The electronics of our ROV sit in a round aluminium hull, which rests on two supports. You design the support; a strap closes over it from above.

Take the hull's axis as origin. The hull is 110 mm across and hard anodised, and the coating must not be scratched. The floor's top face is 58 mm below the axis. The floor is 10 mm HDPE, with countersunk holes for M5 x 25 screws at 45 mm either side. The strap's M5 screws come down at 68 mm either side and enter up to 14 mm. The strap's underside is 0.5 mm above the axis.

At one support the hull has two raised beads with 15.4 mm between them, which must fix it lengthways. The hull weighs 3.2 kg; reckon with twice that over both supports. Sea water; 200 a year.

The load is only about 31 N on each support, so fit and corrosion decide. Acetal does not scratch the anodising, makes no galvanic couple with the hull and holds threads well enough here.

The beads set the thickness. A thickness of 15 mm leaves 0.2 mm on either side, which locates the hull without jamming. Acetal sheet sold as 15 mm comes thicker, by up to about 1.5 mm, and may not go between the beads, so it is first faced to 15 ± 0.1 mm. Apart from the threads, the rest is a flat profile, milled from one side.

The cradle is a half circle of 110 mm, with 3 mm of material under the hull at its lowest point. Its top stops 0.5 mm below the axis. That leaves a 1 mm gap to the strap, so the screws clamp the hull before the two parts meet.

The foot is 108 mm wide and the top 152 mm, to take the two pairs of screws. All four M5 threads are 16 mm deep. The floor screws use 15 mm of that, and over 3 mm remains between the drilled hole and the hull.

The part in FreeCAD (millimetres):

```python
"""Saddle. The hull's axis is the origin."""

import FreeCAD as App
import Part
from FreeCAD import Vector

PLATE = 10
FLOOR_Z = 4
FLOOR_TOP = FLOOR_Z + PLATE
HULL_D = 110
HULL_Z = 72
SADDLE_T = 15
SADDLE_HALF = 76
SADDLE_FOOT = 54
SADDLE_SCREW = 45
STRAP_SCREW = 68
STRAP_GAP = 1
PITCH = {2: 0.4, 3: 0.5, 4: 0.7, 5: 0.8, 6: 1, 8: 1.25, 10: 1.5}
Y = Vector(0, 1, 0)
SIDES = (-1, 1)


def bore(shape, point, way, d, depth):
    """Drill from point into the shape along way."""
    return shape.cut(Part.makeCylinder(d / 2, depth, point, way))


def tapped(shape, point, way, d, depth):
    shape = bore(shape, point, way, d, depth)
    return bore(shape, point, way, d - PITCH[d], depth + 3 * PITCH[d])


foot, top = FLOOR_TOP - HULL_Z, -STRAP_GAP / 2
corners = [(-SADDLE_FOOT, foot), (SADDLE_FOOT, foot), (SADDLE_HALF, top - 25), (SADDLE_HALF, top), (-SADDLE_HALF, top), (-SADDLE_HALF, top - 25)]
points = [Vector(x, y, -SADDLE_T / 2) for x, y in corners]
saddle = Part.Face(Part.makePolygon(points + points[:1])).extrude(Vector(0, 0, SADDLE_T))

# round the upright edges where the sloped flanks meet the sides
flanks = [e for e in saddle.Edges
          if abs(abs(e.CenterOfMass.x) - SADDLE_HALF) < 0.01
          and abs(e.CenterOfMass.y - (top - 25)) < 0.01
          and abs(e.CenterOfMass.z) < 0.01]
saddle = saddle.makeFillet(10, flanks)

saddle = saddle.cut(Part.makeCylinder(HULL_D / 2, SADDLE_T + 2, Vector(0, 0, -SADDLE_T / 2 - 1)))

for s in SIDES:
    saddle = tapped(saddle, Vector(s * SADDLE_SCREW, foot, 0), Y, 5, 16)
    saddle = tapped(saddle, Vector(s * STRAP_SCREW, top, 0), Y * -1, 5, 16)

result = saddle
Part.show(result)
```
